The silver cover on top of a robot mower, round the cutting-height knob. Owners see it first, and read the height from it.

Datum: rear axle, centreline, lawn (x, y, z).

- Shell below: a tray, floor z 180, from x 8 to about 273, half width 97 at the rear. Ahead of it, between two ribs, a hood falls from z 175 at x 280 to 138 at x 340 and 129 at x 370. The deck behind the panel rises forward by 6°, to z 205 at x 0. Beside the panel, from y ±101, the shell slopes up by 21° to a fin on each side.
- Fixing only from below: (70, ±72) at z 180 and (296, ±42) at z 162.
- Stop bar: x 8 to 44, y ±71, moves up and down.
- Knob: axis x 188, flange 86 mm across, underside z 192.5. Its 28 mm neck stays still while the shell and panel float 5 mm any way on the level.
- One knob turn is eight steps of 5 mm, from 20 to 60 mm of cut, higher clockwise. At 40 the knob's pointer faces forward.
- Sun, rain, a hand leaning on it (100 N).
- 20,000 a year.

A silver finish means paint, and ABS takes paint well and moulds with a good face. The wall is 2.5 mm.

The top follows the 6° deck, and the sides reach down over the tray and hood, so the panel reads as part of the shell. At the rear it is cut out round the stop bar with about 1 mm of gap.

The knob sits in a dish 170 mm across with sides that lean out 41° from the vertical, which leaves room for fingers. The dish is open toward the front, so it doesn't hold rain like a bowl. Its floor carries a raised dial, 1.3 mm high, with eight sunk ticks just outside the knob's flange, one for each 5 mm. The dial stays 2.2 mm below the knob.

Ticks alone wouldn't give the height: all eight look alike, and 20 and 60 mm share the rear one. So the dish's floor has sunk figures round the dial, 6 mm high and 0.5 mm deep, 70 mm from the knob's axis: 40 in front, then clockwise 45, 50, 55, 20/60, 25, 30 and 35. They are made of short bars, like a digital clock's, and stand upright for an owner behind the mower. At the shared tick the knob tells which it is: from 20 it turns only clockwise, from 60 only back.

The hole for the neck is 46 mm across: 9 mm of gap all round against 5 of float.

Four bosses underneath stand on the tray and hood and take tapping screws from below, so no screw shows. They also carry a leaning hand's weight into the shell.

CAD program (build123d, mm):

```python
"""Top panel."""

import math
from collections import defaultdict
from build123d import *

THIN = 2.5  # the smaller mouldings
DRAFT = 1
PILOT = {2.2: 1.7, 2.9: 2.3, 3.5: 2.7, 4.2: 3.3}  # cored holes for thread-forming screws
BOSS = {2.2: 4.6, 2.9: 6.4, 3.5: 7.4, 4.2: 8.6}
FACET_R = 4  # rounds the edges of the panel's top
DECK_Z, DECK_TILT, DECK_HALF, DECK_CROWN = 205, 6.1, 101, 7.3
FIN_SLOPE = 21.3
HOOD_REAR, HOOD_FRONT = [(60, 323), (350, 128)], [(280, 155), (420, 115)]  # x, z on the centreline
GROOVE_AT, GROOVE_FACES = (231, 102, 192), (0.71, 0.69, 1)  # the facet between rib and top panel
TRAY_Z, TRAY_TOP = 180, 225  # the recess under the top panel
CUT_X = 188  # knob, height screw and cutter share this axis
PANEL = [(45, 0), (45, 28.4), (37, 64.5), (31, 72), (9, 72), (9, 96), (138, 100.5), (156, 96), (165.5, 84.5), (210, 84.5), (228, 103), (300, 100), (368, 69), (352, 58), (354, 0)]
PANEL_Z = 205  # where that outline holds
PANEL_RIM_Z = 185.5
PANEL_EDGE = [(236, 184), (272, 168), (290, 163.5), (330, 147), (378, 128.5)]  # x, z: the lower edge of its sides
BONNET, BONNET_R = [(205, 211), (270, 189.5), (380, 144)], 380
DISH_Z, DISH_R, DISH_SLOPE = 189, 85, 41
DIAL_R, DIAL_H = 58, 1.3
KNOB_HOLE = 46  # room for the shell to float
PANEL_SCREWS_REAR, PANEL_SCREWS_FRONT = [(70, 72), (70, -72)], [(296, 42), (296, -42)]
PANEL_SEAT_Z = 162
KNOB_FLANGE_R = 43
CLICKS = 8
FIGURES = ["40", "35", "30", "25", "20/60", "55", "50", "45"]  # mm of cut, counterclockwise from the front
FIGURE_R, FIGURE_STEP = 70, 4.5  # from the knob's axis; from one digit to the next
BARS = {  # of a digit: forward and left of its middle, turn
    "a": (2.5, 0, 90), "b": (1.25, -1.25, 0), "c": (-1.25, -1.25, 0), "d": (-2.5, 0, 90), "e": (-1.25, 1.25, 0), "f": (1.25, 1.25, 0), "g": (0, 0, 90),
    "h": (1.08, -0.63, -30), "i": (-1.08, 0.63, -30),
}
DIGITS = {"0": "abcdef", "2": "abdeg", "3": "abcdg", "4": "bcfg", "5": "acdfg", "6": "acdefg", "/": "hi"}
UP = (Align.CENTER, Align.CENTER, Align.MIN)


def lean(height, angle=DRAFT):
    return abs(height) * math.tan(math.radians(angle))


def whole(half):
    """An outline, clockwise from above, from its left half."""
    return half + [(x, -y) for x, y in reversed(half) if y]


def oblong(length, width, at=(0, 0)):
    return [(at[0] + i * length / 2, at[1] + j * width / 2) for i, j in ((-1, 1), (1, 1), (1, -1), (-1, -1))]


def grown(points, by, closed=True):
    """A clockwise outline moved outward, with mitred corners."""
    out, last = [], len(points) - 1
    for k, point in enumerate(map(Vector, points)):
        ways = [(point - Vector(points[k - 1])).normalized()] if closed or k else []
        ways += [(Vector(points[(k + 1) % len(points)]) - point).normalized()] if closed or k < last else []
        way = (ways[0] + ways[-1]) / (1 + ways[0].dot(ways[-1]))
        out.append((point.X - way.Y * by, point.Y + way.X * by))
    return out


def level(points, z, corner=0):
    wire = Wire.make_polygon([(x, y, z) for x, y in points])
    return Face(wire).fillet_2d(corner, Face(wire).vertices()).outer_wire() if corner else wire


def turned(profile):
    """A solid of revolution about Z from its radii and heights."""
    return Solid.revolve(Face(Wire.make_polygon([(r, 0, z) for r, z in profile])), 360, Axis.Z)


def drafted(points, root, tip, corner=0, grow=0, draft=DRAFT):
    """An outline, grown by grow, from the height root to the height tip, narrowing as it goes."""
    return Solid.make_loft([level(grown(points, by), z, corner and corner + by) for z, by in ((root, grow), (tip, grow - lean(tip - root, draft)))], True)


def Turned(*profile, mode=Mode.ADD):
    return BasePartObject(turned(profile), mode=mode)


def Drafted(points, root, tip, corner=0, grow=0, draft=DRAFT, mode=Mode.ADD):
    return BasePartObject(drafted(points, root, tip, corner, grow, draft), mode=mode)


def Boss(d, root, tip, draft=DRAFT, mode=Mode.ADD):
    """A round boss, d across at its tip and thicker toward its root."""
    return BasePartObject(turned([(0, root), (d / 2 + lean(tip - root, draft), root), (d / 2, tip), (0, tip)]), mode=mode)


def Bore(d, mouth, end, draft=0):
    """A cored hole, d across at its far end."""
    return Boss(d, mouth, end, draft, Mode.SUBTRACT)


def creases(shape, convex=True, least=12):
    """The edges at which a shape's surface turns outward (or inward) by more than the least angle."""
    sides = defaultdict(list)
    for face in shape.faces():
        for edge in face.edges():
            sides[edge].append((face, edge))
    found = []
    for (face, edge), (other, _) in (two for two in sides.values() if len(two) == 2):
        a, b = face.normal_at(edge @ 0.5), other.normal_at(edge @ 0.5)
        if a.get_angle(b) > least and (a.cross(b).dot(edge % 0.5) > 0) == convex:
            found.append(edge)
    return found


def across(edges, corners, half=300):
    """A side view, closed by these corners, pushed through from right to left."""
    path = [edges[-1] @ 1, *((x, 0, z) for x, z in corners), edges[0] @ 0]
    face = Face(Wire([*edges, *Wire.make_polygon(path, close=False).edges()]))
    return Solid.extrude(face.moved(Location((0, -half, 0))), (0, 2 * half, 0))


def crowned(rows, radius, half, t, closed_at, ruled=True):
    """A roof arched across by radius through rows (x, z), closed at the height closed_at."""
    drop, sections = radius - math.sqrt(radius**2 - half**2), []
    for x, z in rows:
        left, right = (x, half, z - t - drop), (x, -half, z - t - drop)
        sides = Wire.make_polygon([left, (x, half, closed_at), (x, -half, closed_at), right], close=False)
        sections.append(Wire([Edge.make_three_point_arc(right, (x, 0, z - t), left), *sides.edges()]))
    return Solid.make_loft(sections, ruled)


def above_deck(t):
    """The air over the crowned deck, between the fins' sloping inner faces."""
    tilt, half = math.radians(DECK_TILT), DECK_HALF + 0.12 * t
    plane = Plane((0, 0, DECK_Z - t), (0, 1, 0), (math.cos(tilt), 0, math.sin(tilt))).offset(-260)
    with BuildPart() as air:
        with BuildSketch(plane):
            with BuildLine():
                rise = lean(150, FIN_SLOPE) - DECK_CROWN
                ThreePointArc((-half, -DECK_CROWN), (0, 0), (half, -DECK_CROWN))
                Polyline((half, -DECK_CROWN), (half + 150, rise), (-half - 150, rise), (-half, -DECK_CROWN))
            make_face()
        extrude(amount=520)
    return air.part


def front_hood(t):
    return crowned(HOOD_FRONT, 500, 150, 1.04 * t, 3)


def rear_hood(t):
    slope = crowned(HOOD_REAR, 400, 200, 1.2 * t, 0)
    for side in (Vector(1, 1, 1), Vector(1, -1, 1)):
        point, faces = (Vector(*(a * b for a, b in zip(v, side))) for v in (GROOVE_AT, GROOVE_FACES))
        slope = slope.split(Plane(point - faces.normalized() * t, z_dir=faces), Keep.BOTTOM)
    return slope


def panel_body(t):
    with BuildPart() as body:
        Drafted(whole(PANEL), 120, TRAY_TOP, grow=lean(PANEL_Z - 120) - t)
        add(above_deck(t), mode=Mode.SUBTRACT)
        floor, radius = DISH_Z - t, DISH_R + 0.45 * t
        with Locations((CUT_X, 0)):
            Turned((0, floor), (radius, floor), (radius + lean(45, DISH_SLOPE), floor + 45), (0, floor + 45), mode=Mode.SUBTRACT)
        with Locations((CUT_X + 100, 0, floor)):
            Box(200, 260, 45, align=UP, mode=Mode.SUBTRACT)  # the dish's floor runs out forward
        add(crowned(BONNET, BONNET_R, 125, 1.08 * t, 260, False), mode=Mode.SUBTRACT)
        if not t:
            for convex in (True, False):  # the dish's rim, floor and front edge
                fillet([e for e in creases(body.part, convex, 8) if e.length > 200], FACET_R)
            fillet([e for e in creases(body.part, least=40) if min((e @ 0).X, (e @ 1).X) > 350 and min((e @ 0).Z, (e @ 1).Z) > 130], FACET_R - 1)  # the bonnet's lip
    return body.part


def below_panel(lift=0):
    """What the panel's skirt stays clear of: the tray, the ribs and the hood."""
    with BuildPart() as below:
        edge = [(-30, PANEL_RIM_Z), (PANEL_EDGE[0][0] - 6, PANEL_RIM_Z), *PANEL_EDGE, (420, PANEL_EDGE[-1][1])]
        add(across(Wire.make_polygon([(x, 0, z + lift) for x, z in edge], close=False).edges(), [(420, 100), (-30, 100)], 150))
        Drafted(whole([(322, 61), (430, 61)]), 170, 101, draft=4, grow=lift + 2, mode=Mode.SUBTRACT)
        add(front_hood(-0.5 - lift).split(Plane.XY.offset(100)))
        add(rear_hood(-0.3 - lift).split(Plane.XY.offset(100)).split(Plane.XY.offset(TRAY_Z + 0.3 + lift), Keep.BOTTOM))
    return below.part


def panel_bosses():
    with BuildPart() as bosses:
        for places, seat in ((PANEL_SCREWS_REAR, TRAY_Z), (PANEL_SCREWS_FRONT, PANEL_SEAT_Z)):
            with Locations(*places):
                Boss(BOSS[3.5] - 0.6, TRAY_TOP, seat, 0.6)
    return bosses.part


def figure_bars():
    """A place on the dish's floor for each bar of the figures, which stand upright for a reader behind the mower."""
    places = []
    for k, figure in enumerate(FIGURES):
        angle = 2 * math.pi * k / CLICKS
        for n, digit in enumerate(figure):
            x = CUT_X + FIGURE_R * math.cos(angle)
            y = FIGURE_R * math.sin(angle) + FIGURE_STEP * ((len(figure) - 1) / 2 - n)
            places += [Location((x + dx, y + dy, DISH_Z), (0, 0, turn)) for dx, dy, turn in (BARS[bar] for bar in DIGITS[digit])]
    return places


with BuildPart() as panel:
    add(panel_body(0))
    with Locations((CUT_X, 0)):
        Boss(2 * DIAL_R - 1, DISH_Z - 1, DISH_Z + DIAL_H, 25)
    with Locations((CUT_X, 0, DISH_Z + DIAL_H)), PolarLocations(KNOB_FLANGE_R + 7, CLICKS):
        Drafted(oblong(8, 1.8), 0.2, -0.5, draft=15, mode=Mode.SUBTRACT)  # a tick for each 5 mm of height
    add(panel_body(THIN) - panel_bosses(), mode=Mode.SUBTRACT)
    add(below_panel() - panel_bosses(), mode=Mode.SUBTRACT)
    with Locations((CUT_X, 0)):
        Bore(KNOB_HOLE, DISH_Z + 3, DISH_Z - 4, 2)
    for places, seat, depth in ((PANEL_SCREWS_REAR, TRAY_Z, 26), (PANEL_SCREWS_FRONT, PANEL_SEAT_Z, 11)):
        with Locations(*places):
            Bore(PILOT[3.5], seat, seat + depth)
    with Locations(*figure_bars()):  # the height in figures, 6 mm high
        Drafted([(-1.05, 0), (-0.5, 0.55), (0.5, 0.55), (1.05, 0), (0.5, -0.55), (-0.5, -0.55)], 0.2, -0.5, draft=15, mode=Mode.SUBTRACT)

result = panel.part
```
